Two ears carry and turn a toy excavator's bucket, and this panel, the lower half of the bucket's back, is one of the two that they hold on to. From the panel's centre, the ears' mid-planes are at ±8 mm, and each brings a tab square to the panel, 9 mm high and 2.5 mm thick, with a slit for a 2 mm screw. The side plates' inner faces are at ±27.5 mm, with 9.25 × 2.75 mm slots at mid-height. The floor's mid-plane meets this one 11.8 mm below the centre, turning by 63°, and the upper back's 11.5 mm above, turning by 44°; both are 2.5 mm thick. Forcing the bucket loads each ear's tab with about 12 N. 20,000 a year.

The ears push near the middle and the side plates hold the ends, so this panel works as a short beam. It is laser-cut from 2.5 mm plywood, 55 mm wide and 21.7 mm high.

Its height follows from the neighbours. The edges are cut square and stop 0.9 mm short of the floor's mid-plane and 0.6 mm short of the upper panel's, so the plates meet without bevels or collision.

Two upright slots at ±8 mm take the ears' tabs, and screws from inside the bucket clamp them. The slots leave 12.5 mm of height. With 12 N at each, 19.5 mm from the side plate, the stress there is 12 × 19.5 / 13 mm³ = 18 MPa.

The ends have plain 9 mm tabs, because the side plates shut the panel in.

The model, in CadQuery:

```python
"""Bucket lower back."""

from math import atan2, cos, degrees, radians, sin, tan
import cadquery as cq

SHEET = 2.5  # basswood model plywood
PLAY = 0.25  # a slot over its tab
TAB = 9
TAB_SHORT = 0.3  # a tab ends under the face, so that the screw's head clamps the slotted plate
LEAD_IN = 0.4
EAR_Y = 8  # mid-plane of the ears
BUCKET_HALF = 27.5
HEEL = cq.Vector(-28.5, 1.25)
BELLY = cq.Vector(-18, 22)
CROWN = cq.Vector(-24.5, 42.5)


def toward(angle):
    return cq.Vector(cos(radians(angle)), sin(radians(angle)))


def heading(a, b):
    return degrees(atan2((b - a).y, (b - a).x))


def crossing(a, angle_a, b, angle_b):
    """Where the lines through a and b, at those angles, meet."""
    u, v = toward(angle_a), toward(angle_b)
    return a + u * ((b - a).cross(v).z / u.cross(v).z)


LOWER_ANGLE, UPPER_ANGLE = heading(HEEL, BELLY), heading(BELLY, CROWN)
LOWER_TAB = crossing(HEEL, LOWER_ANGLE, cq.Vector(), LOWER_ANGLE - 90)  # each arm of an ear stands square on its panel


def side_tabs(half):
    """Tabs on both edges of a plate that lies across the machine."""
    high, side = SHEET - TAB_SHORT, TAB / 2
    tab = (
        cq.Workplane("XY", origin=(half, 0, 0))
        .polyline([(0, -side), (high - LEAD_IN, -side), (high, LEAD_IN - side), (high, side - LEAD_IN), (high - LEAD_IN, side), (0, side)])
        .close()
        .extrude(SHEET)
    )
    return tab, tab.mirror("YZ")


def short_of(turn):
    """Two square-cut panels that meet with that turn stop this far before their mid-planes cross."""
    return SHEET / 2 * tan(radians(turn / 2)) + PLAY / 2


def bucket_back(below, above):
    right, left = side_tabs(BUCKET_HALF)
    slots = (
        cq.Workplane("XY")
        .pushPoints([(-EAR_Y, 0), (EAR_Y, 0)])
        .rect(SHEET + PLAY, TAB + PLAY)
        .extrude(SHEET)
    )
    return (
        cq.Workplane("XY", origin=(0, -below, 0))
        .box(2 * BUCKET_HALF, below + above, SHEET, centered=(True, False, False))
        .union(right)
        .union(left)
        .cut(slots)
    )


result = bucket_back(
    (LOWER_TAB - HEEL).Length - short_of(LOWER_ANGLE),
    (BELLY - LOWER_TAB).Length - short_of(UPPER_ANGLE - LOWER_ANGLE),
)
```
